This column joins a robot gripper's base to its gear head, houses the drive and carries 2 kg centred 154 mm above its lower seam, z = 0. There it meets a 95 mm ring with four M6 × 25 screws, turned from outside, at x ±35.1, y ±20.2; two 3 mm dowels at radius 43, 42° and 138°; and four M2.5 cover screws, 6 mm deep, at radius 42.5, 65°, 167°, 193° and 295°. The cover's lip stands 2 mm up inside the column, 0.4 mm from its wall. At z = 77 sits the head: spigot 43.96 × 2 mm, and at radius 26 a 3 mm dowel at 45° and M4 screws, 7.2 mm deep, at 60°, 180° and 300°. Under the head, at radius 24.4 round 0°, hangs a round-ended sensor board, 11 mm wide, reaching 31° to each side, 3 mm deep and 7.3 mm at its plug. All slides over a 43 mm motor; leads loop to radius 30 below z = 20. A lamp, a 3 mm LED behind a 4.5 mm window, faces −90° at z = 6.7. Dry indoor use; 400 a year.

The column has to join a 95 mm ring to a 67.4 mm seat for the head, pass over the motor and leave its four screws reachable.

It is 6061, turned inside and outside from bar, then milled from both ends and drilled from the side for the lamp; 400 a year do not pay for a casting die. The outside sweeps in to a 56.6 mm waist with a 2 mm wall. The payload bends it there with 19.6 × 101 = 2,000 N mm, over 4,500 mm³ only 0.4 MPa, so metal can go.

- The neck bore is 44 mm: it centres the spigot and clears the motor by 0.5 mm a side. Reliefs leave three pilot faces round the M4 threads, and one of them takes the sensor's plug.
- Four scallops of radius 16 give the M6 heads a floor at z = 13, which leaves 12 mm of thread below the seam.
- One base dowel hole is 3.03 mm and locates; the other, 3.07 mm, only clocks.
- A 3.5 mm recess in the top takes the sensor board.

CAD program (build123d, mm):

```python
"""Body."""

from math import cos, radians, sin, sqrt, tan
from build123d import *

PITCH = {2: 0.4, 2.5: 0.45, 3: 0.5, 4: 0.7, 6: 1}
CLEARANCE = {2: 2.4, 2.5: 2.9, 3: 3.4, 4: 4.5, 6: 6.6}
PRESS = 0.02
DOWEL_D = 3
DOWEL_HOLE_DEPTH = 5
DOWEL_PRESS_D, DOWEL_SLIP_DS = DOWEL_D - PRESS, (3.03, 3.07)  # one dowel of a pair locates, the other only clocks
LEAD_IN = 0.3
EDGE = 0.4
WALL = 2
MODULE = 0.8
PINION_TEETH, WHEEL_TEETH = 21, 40
SHAFT_R = MODULE * (PINION_TEETH + WHEEL_TEETH) / 2
BASE_D = 95
ROOM_R = BASE_D / 2 - WALL
CORNER_R = 4.2
BASE_SCREW = 6
BASE_SCREW_R = 40.5
BASE_SCREW_ANGLE = 30
LUG_D = 12.4
BASE_DOWEL_R, BASE_DOWEL_ANGLE, DOWEL_LUG_D = 43, 42, 6.6
COVER_SCREW_R, COVER_SCREW_ANGLES, COVER_LUG_D = 42.5, (65, 167, 193, 295), 6
SMALL_SCREW = 2.5
COVER_THREAD_DEPTH = 7
BODY_H = 77
WAIST_R, WAIST_Z, FLARE_R, SKIRT_BLEND = 28.3, 53, 56, 3
SCALLOP_AT, SCALLOP_ANGLE, SCALLOP_R, SCALLOP_FLOOR = 50, 25.5, 16, 13
BODY_BORE_R, NECK_D, NECK_L = 31.5, 44, 11.5
SKIRT_ROOM_H, FLARE_ROOMS = 10, ((39.3, 16), (35.5, 21.5))  # radius and ceiling of each step
NECK_RELIEF_W, NECK_RELIEF_ARCS, NECK_DOWEL_ANGLE = 8.4, ((78, 162), (198, 282), (-42, 29)), 45
LAMP_D, LAMP_Z, WINDOW_L = 4.5, 6.7, 3.5
LAMP_BOSS_R, LAMP_BOSS_W, LED_HOLE_D = 39.5, 8, 3.1
LID_SCREW = 4
LID_SCREW_R = 26
LID_SCREW_ANGLES = (60, 180, 300)
LID_THREAD_DEPTH = 8.4
SENSOR_W = 11
SENSOR_ARC = 18
SENSOR_PLAY = 0.5
SENSOR_ROOM_H = 3.5
UP, DOWN = (Align.CENTER, Align.CENTER, Align.MIN), (Align.CENTER, Align.CENTER, Align.MAX)
CUT = Mode.SUBTRACT


def polar(r, angle):
    return r * cos(radians(angle)), r * sin(radians(angle))


def ring(r, angles):
    return [polar(r, a) for a in angles]


def four_ways(r, angle):
    """Four places, mirrored about both axes."""
    return ring(r, (angle, 180 - angle, 180 + angle, -angle))


def at_height(places, z):
    return Locations(*[(x, y, z) for x, y in places])


def from_below(places, z=0):
    return Locations(*[Location((x, y, z), (180, 0, 0)) for x, y in places])


BASE_SCREWS = four_ways(BASE_SCREW_R, BASE_SCREW_ANGLE)
BASE_DOWELS = four_ways(BASE_DOWEL_R, BASE_DOWEL_ANGLE)[:2]
SCALLOPS = four_ways(SCALLOP_AT, SCALLOP_ANGLE)
COVER_SCREWS = ring(COVER_SCREW_R, COVER_SCREW_ANGLES)
LID_SCREWS = ring(LID_SCREW_R, LID_SCREW_ANGLES)
NECK_DOWEL = polar(LID_SCREW_R, NECK_DOWEL_ANGLE)


def half_section(outline):
    """A turned piece's half section from (radius, z) corners; a third number is the radius of the arc that leads there."""
    with BuildSketch(Plane.XZ, mode=Mode.PRIVATE) as section:
        with BuildLine():
            for start, end in zip(outline, outline[1:] + outline[:1]):
                if len(end) == 3:
                    RadiusArc(start[:2], end[:2], end[2])
                elif start[:2] != end:
                    Line(start[:2], end)
        make_face()
    return section.sketch


def drill_depth(size, thread_depth):
    return thread_depth + 1.6 * PITCH[size]


def blind_hole(d, depth):
    """A hole down from the current places, ending in a 140 degree drill point."""
    point = d / 2 * tan(radians(20))
    Cylinder(d / 2, depth, align=DOWN, mode=CUT)
    with Locations((0, 0, -depth)):
        Cone(0, d / 2, point, align=DOWN, mode=CUT)


def tapped_hole(size, depth):
    Cylinder(size / 2, depth, align=DOWN, mode=CUT)
    blind_hole(size - PITCH[size], drill_depth(size, depth))


def lead_in(d, size=LEAD_IN):
    Cone(d / 2, d / 2 + size, size, align=DOWN, mode=CUT)


def dowel_hole(d):
    blind_hole(d, DOWEL_HOLE_DEPTH)
    lead_in(d)


def arc_slots(radius, width, arcs):
    with BuildSketch(mode=Mode.PRIVATE) as slots:
        for start, end in arcs:
            SlotArc(Edge.make_circle(radius, start_angle=start, end_angle=end), width)
    return slots.sketch


def sensor_outline(play=0):
    return arc_slots(SHAFT_R, SENSOR_W + 2 * play, [(-SENSOR_ARC, SENSOR_ARC)])


def lugged_room(*blocks, lugs=(), inset=0):
    """The inside of base and skirt: a round room less the lugs of screws and dowels, and any further lugs and blocks (x, y, width, height)."""
    with BuildSketch(mode=Mode.PRIVATE) as room:
        Circle(ROOM_R - CORNER_R)
        for places, d in ((BASE_SCREWS, LUG_D), (BASE_DOWELS, DOWEL_LUG_D), *lugs):
            with Locations(*places):
                Circle(d / 2 + CORNER_R, mode=CUT)
        for x, y, width, height in blocks:
            with Locations((x, y)):
                RectangleRounded(width + 2 * CORNER_R, height + 2 * CORNER_R, CORNER_R + EDGE, mode=CUT)
        offset(amount=CORNER_R - inset)
    return room.sketch


def skirt_room(*blocks, inset=0):
    """With the lamp's boss and the lugs of the cover's screws."""
    lamp_boss = (0, -LAMP_BOSS_R - LAMP_BOSS_W, LAMP_BOSS_W, 2 * LAMP_BOSS_W)
    return lugged_room(lamp_boss, *blocks, lugs=[(COVER_SCREWS, COVER_LUG_D)], inset=inset)


FLARE_CENTRE = WAIST_R + FLARE_R
BODY_TOP_R = FLARE_CENTRE - sqrt(FLARE_R**2 - (BODY_H - WAIST_Z) ** 2)


def body_outside():
    """Skirt, blend and one hollow arc, from the seam up."""
    r = BASE_D / 2
    reach = FLARE_CENTRE - r + SKIRT_BLEND
    drop = sqrt((FLARE_R + SKIRT_BLEND) ** 2 - reach**2)
    share = FLARE_R / (FLARE_R + SKIRT_BLEND)
    return [(r - EDGE, 0), (r, EDGE), (r, WAIST_Z - drop), (FLARE_CENTRE - reach * share, WAIST_Z - drop * share, -SKIRT_BLEND),
            (BODY_TOP_R, BODY_H, FLARE_R)]


def body_inside():
    """Neck, even wall and wide bore, from the top down."""
    neck, waist, arc = NECK_D / 2, WAIST_R - WALL, FLARE_R + WALL
    return [(neck + EDGE, BODY_H), (neck, BODY_H - EDGE), (neck, BODY_H - NECK_L), (waist, BODY_H - NECK_L - 1), (waist, WAIST_Z),
            (BODY_BORE_R, WAIST_Z - sqrt(arc**2 - (FLARE_CENTRE - BODY_BORE_R) ** 2), -arc), (BODY_BORE_R, 0)]


def flare_room(radius):
    """A step inside the flare; it runs out into the bore beside the scallops."""
    with BuildSketch(mode=Mode.PRIVATE) as room:
        Circle(radius)
        with Locations(*SCALLOPS):
            Circle(SCALLOP_AT - BODY_BORE_R + EDGE, mode=CUT)
        Rectangle(BASE_D, 2 * polar(BODY_BORE_R, SCALLOP_ANGLE)[1], mode=CUT)
        fillet(room.vertices().filter_by(lambda corner: Vector(corner).length > radius - 0.1), CORNER_R)
    return room.sketch


def body_pockets():
    """Each pocket's outline and ceiling, from the seam up."""
    return [(skirt_room(), SKIRT_ROOM_H)] + [(flare_room(radius), ceiling) for radius, ceiling in FLARE_ROOMS]


def neck_reliefs():
    """They leave three pilot faces, round the M4 threads."""
    return arc_slots(NECK_D / 2, NECK_RELIEF_W, NECK_RELIEF_ARCS)


with BuildPart() as body:
    revolve(half_section(body_outside() + body_inside()), Axis.Z)
    for outline, ceiling in body_pockets():
        extrude(outline, ceiling, dir=(0, 0, 1), mode=CUT)
    extrude(Pos(0, 0, BODY_H) * neck_reliefs(), NECK_L + 2, dir=(0, 0, -1), mode=CUT)
    extrude(Pos(0, 0, BODY_H) * sensor_outline(SENSOR_PLAY), SENSOR_ROOM_H, dir=(0, 0, -1), mode=CUT)
    with at_height(SCALLOPS, SCALLOP_FLOOR):
        Cylinder(SCALLOP_R, WAIST_Z - SCALLOP_FLOOR, align=UP, mode=CUT)
    with at_height(BASE_SCREWS, SCALLOP_FLOOR):
        Cylinder(CLEARANCE[BASE_SCREW] / 2, SCALLOP_FLOOR, align=DOWN, mode=CUT)
    for (x, y), d in zip(BASE_DOWELS, DOWEL_SLIP_DS):
        with from_below([(x, y)]):
            dowel_hole(d)
    with from_below(COVER_SCREWS):
        tapped_hole(SMALL_SCREW, COVER_THREAD_DEPTH)
    with at_height(LID_SCREWS, BODY_H):
        tapped_hole(LID_SCREW, LID_THREAD_DEPTH)
    with at_height([NECK_DOWEL], BODY_H):
        dowel_hole(DOWEL_PRESS_D)
    with Locations(Location((0, -BASE_D / 2, LAMP_Z), (90, 0, 0))):
        blind_hole(LAMP_D, WINDOW_L)
        Cylinder(LED_HOLE_D / 2, BASE_D / 2 - LAMP_BOSS_R + 1, align=DOWN, mode=CUT)

result = body.part
```
